Foam is injected behind the front wall of a chest freezer, right where the lid lock has to turn. Keep the foam out.

Datum: the lock's axis on the wall's outer face; x right, y inwards, z up, in mm.

- Wall: inner face at y 0.5.
- Plastic rim, above and behind the lock: underside at z 21.5. Its inner wall slopes from y 26.8 at z 21.5 to y 31.8 at z -16.5, where it steps inwards.
- A rib of the rim hangs at y 1.1 to 3.6, down to z 15.
- Lock nut: 25.4 across corners, on the axis.
- Cam: sweeps from pointing right, reaching x 49.5, to pointing up through a slot in the rim, x -9 to 49.
- Air passes from that slot to an 8 mm port in the rim's inner wall at x 6, z 4.
- It is fitted from behind before the rim.
- 100,000 a year.

Wall and rim already close the front, the back and the top of the space. Only a floor and two sides are missing, so the case is just that: a U-shaped tray with 2 mm walls, moulded in ABS.

It is 76 mm wide, from x -19 to 57. This leaves about 5 mm beyond the cam's tip and covers the whole slot and the air port. The floor lies at z -16.5, level with the rim's step, and its top clears the nut's corners by about 2 mm.

The edges follow their neighbours: upright at the wall, sloped at the rim's inner wall, and notched at the upper front for the rib. The foam then finds no wide gap. Tape to the wall holds the case until the foam does.

The sides have 1° of draft towards the open top, so the tray leaves a simple core.

The model, in FreeCAD:

```python
"""Lock case, placed in the cabinet: the brief's datum lies at (-102, -305, 776), with the axes the same way."""

import math

import FreeCAD as App
import Part
from FreeCAD import Vector

X, Y = 665, 305  # half the length, half the depth
RIM = 800
SHEET = 0.5
FRAME = 2.5
STEP_Z = 762
LEDGE_Z = 722
FRAME_BACK = [(48, LEDGE_Z - FRAME), (40, STEP_Z - FRAME), (31.8, STEP_Z - FRAME), (26.8, RIM - FRAME)]
RIB_H = 6.5
LOCK_X = -102
PLASTIC = 2
CASE_X, CASE_W = LOCK_X + 19, 76
DRAFT = math.tan(math.radians(1))

(u1, z1), (u0, z0) = FRAME_BACK[2:]
floor = z1 + PLASTIC
top_out = CASE_W / 2
top_in = top_out - PLASTIC
bottom_out = top_out - (z0 - z1) * DRAFT
bottom_in = top_in - (z0 - floor) * DRAFT

# Between the wall and the rim's inner wall
profile = [
    (SHEET - Y, z1), (u1 - Y, z1), (u0 - Y, z0), (4.2 - Y, z0), (4 - Y, z0 - RIB_H), (1 - Y, z0 - RIB_H),
    (SHEET - Y, z1 + 2.5),
]
points = [Vector(-X, y, z) for y, z in profile]
room = Part.Face(Part.makePolygon(points + points[:1])).extrude(Vector(2 * X, 0, 0))

# Floor and two drafted side walls
profile = [
    (-top_out, z0), (-bottom_out, z1), (bottom_out, z1), (top_out, z0),
    (top_in, z0), (bottom_in, floor), (-bottom_in, floor), (-top_in, z0),
]
points = [Vector(CASE_X + x, 0, z) for x, z in profile]
walls = Part.Face(Part.makePolygon(points + points[:1])).extrude(Vector(0, -Y, 0))

result = walls.common(room).removeSplitter()
Part.show(result)
```
